- Fixes a panel connector in the 3 mm plastic wall of an outdoor box, from the inside.
- Connector stem: nylon, M12 x 1.5, standing 10 mm out of the wall's inner face. Hole in the wall: 12.3 mm.
- Tightening must squeeze a rubber washer on the outside, 18.4 mm across with a 12 mm hole. About 1 MPa on the rubber is enough.
- The nearest other connector is 26 mm away, centre to centre, and the nearest cable gland 27.6 mm, with a locknut 22 mm across flats on the same inner face. A socket wrench must fit between.
- Live crimps lie inside the stem at 500 V DC, so the part must insulate and be self-extinguishing.
- 160,000 a year.

The washer has 153 mm² of face, so 1 MPa asks for only about 150 N. That is a light load, and a plastic nut carries it. PA6 V0 adds no metal near the live crimps and creeps and swells like the nylon stem.

The hexagon is 16 mm across flats, which leaves 2 mm of wall outside the thread. On the box it bears on a ring of at least 82 mm², under 2 MPa. Its corners reach 18.5 mm, so 7.5 mm stays free between two of these nuts for the wrench, and 5.7 mm beside a gland's locknut, whose corners reach 25.4 mm. A 16 mm socket up to 24 mm across outside takes less than 3 mm of that.

It is 5 mm thick, for 3.3 turns of thread, and leaves 5 mm of stem showing to start it on. The flats lean in by half a degree from the bearing face so that the nut leaves the mould, and the outer corners are bevelled to lead the wrench on. The thread is moulded on a core that unscrews, since at this volume tapping each nut would be an extra operation.

CAD program (CadQuery, mm):

```python
"""PV nut."""

import math

import cadquery as cq

DRAFT = 0.5
STEM_D = 12
NUT_AF = 16
NUT_T = 5


def turned(points):
    """An outline of (radius, z) revolved about z."""
    return cq.Workplane("XZ").polyline(points).close().revolve(360, (0, 0, 0), (0, 1, 0))


def hexagon(across_flats, z0, z1, taper=0):
    flats = cq.Workplane("XY", origin=(0, 0, z0)).polygon(6, across_flats / math.cos(math.pi / 6))
    r, c = 0.48 * across_flats, 0.12 * across_flats
    return flats.extrude(z1 - z0, taper=taper).intersect(
        turned([(0, z0), (r + c, z0), (r + c, z1 - c / 2), (r, z1), (0, z1)])
    )


body = hexagon(NUT_AF, 0, NUT_T, DRAFT).faces(">Z").workplane(origin=(0, 0, NUT_T)).hole(STEM_D)

result = body
```
